We use one belt drive for both the rail and the lift of our plate-handling robots. At the end away from the motor the belt runs round an idler, and I need the piece that holds this idler and lets us tension the belt.

Take the idler's axis as datum; it lies 23 mm above a flat seat. The idler is 30.7 mm in diameter and 17.4 mm wide, and the belt adds 1.65 mm round it. It turns on a hardened pin, 8 x 28 mm, which must slide out for a belt change.

An end wall stands 48 mm behind the axis. Through it come an M6 tension screw, level with the axis, and an M4 set screw 33.5 mm above the seat, which locks the setting. The tension screw reaches 24 mm in from the wall on the rail and 20 mm on the lift. The moving slider passes 40 mm above the seat. Sideways there are 17 mm from the belt's middle, and the belt clamp may come within 14 mm in front of the axis.

The lift's brake can hold 314 N in the belt, which pulls the idler with 628 N. We need 120 a year.

The piece is a fork, 50 x 30 x 38 mm, milled from 6061 bar. At 120 a year a casting pattern would not pay.

Its underside slides on the seat, so it can't turn with the tension screw. Behind it are 10 mm to the end wall. The lift can use them all, but on the rail the belt would meet the tip of the tension screw after 7 mm, so the travel there must stay below that. The 12 mm web gives the M6 screw two diameters of thread on the rail; on the lift the screw starts with 10 mm, still ample for 628 N. The fork is 38 mm high so that the locking screw, at 33.5 mm, meets solid metal, and the slider still passes 2 mm above.

The slot is 18 mm wide and leaves the idler 0.3 mm a side. Its inner corners have a 5.5 mm radius for the cutter and stay clear of the belt.

Each cheek is 6 mm thick. Beside the pin's bore the two have 2 x 6 x 30 = 360 mm², so 628 N gives under 2 MPa. The bore is reamed to 8.03 mm, which lets the pin slide out. An M3 set screw from the cheek's front end holds it.

The model, in build123d:

```python
"""Tension fork: x = 0 at the idler's axis, y = 0 at the belt's middle, z = 0 at the seat, 23 mm below the axis; the end wall lies toward -x."""

from build123d import *

BELT_W = 15
AXLE_W = 23
FORK = (50, 30, 38)
FORK_WEB = 12
PIN = (8, 28)
X = Vector(1, 0, 0)
Y = Vector(0, 1, 0)
CUT = Mode.SUBTRACT
COARSE = {3: 0.5, 4: 0.7, 5: 0.8, 6: 1, 8: 1.25}
CORE = {3: 2.5, 4: 3.3, 5: 4.2, 6: 5, 8: 6.8}


def about(size, middle=0):
    return middle - size / 2, middle + size / 2


def block(x, y, z, r=0, mode=Mode.ADD):
    """A box between the limits x, y and z; r rounds its upright edges."""
    with BuildSketch(Plane.XY.offset(z[0])) as plan:
        with Locations((sum(x) / 2, sum(y) / 2)):
            RectangleRounded(x[1] - x[0], y[1] - y[0], r) if r else Rectangle(x[1] - x[0], y[1] - y[0])
    extrude(plan.sketch, z[1] - z[0], mode=mode)


def holes(places, along, d, depth, **kind):
    return [dict(at=tuple(at), along=tuple(along), d=d, depth=depth, **kind) for at in places]


def tapped(places, along, m, length):
    return holes(places, along, CORE[m], length + 3 * COARSE[m] + 0.3 * CORE[m], tap=m, tap_depth=length)


def drill(table):
    """Cuts a table of holes; depth reaches to the drill's point, threads are plain."""
    tools = []
    for h in table:
        r = h.get("ream", h["d"]) / 2
        wall = [(r, h["depth"] - 0.6 * r), (0, h["depth"])]
        if "tap" in h:
            mouth = [(h["tap"] / 2, 0), (h["tap"] / 2, h["tap_depth"]), (r, h["tap_depth"])]
        elif "countersink" in h:
            mouth = [(h["countersink"] / 2, 0), (r, h["countersink"] / 2 - r)]
        elif "counterbore" in h:
            mouth = [(h["counterbore"][0] / 2, 0), (h["counterbore"][0] / 2, h["counterbore"][1]), (r, h["counterbore"][1])]
        else:
            mouth = [(r, 0)]
        half = Face(Wire.make_polygon([(a, 0, b) for a, b in [(0, 0), *mouth, *wall]]))
        tools.append(Solid.revolve(half, 360, Axis.Z).moved(Location(Plane(h["at"], z_dir=h["along"]))))
    add(tools, mode=CUT)


FORK_BACK = 12 - FORK[0]
PIN_LOCK = Vector(FORK_BACK + FORK[0], FORK[1] / 2 - 3, AXLE_W)
FORK_HOLES = (holes([(0, -FORK[1] / 2, AXLE_W)], Y, 7.8, FORK[1] + 5, ream=PIN[0] + 0.03) + tapped([(FORK_BACK, 0, AXLE_W)], X, 6, FORK_WEB + 2)
              + holes([PIN_LOCK], -X, CORE[3], PIN_LOCK.X, tap=3, tap_depth=PIN_LOCK.X - 2))

with BuildPart() as part:
    block((FORK_BACK, FORK_BACK + FORK[0]), about(FORK[1]), (0, FORK[2]), 1)
    block((FORK_BACK + FORK_WEB, FORK[0]), about(BELT_W + 3), (0, FORK[2]), 5.5, CUT)
    drill(FORK_HOLES)

result = part.part
```
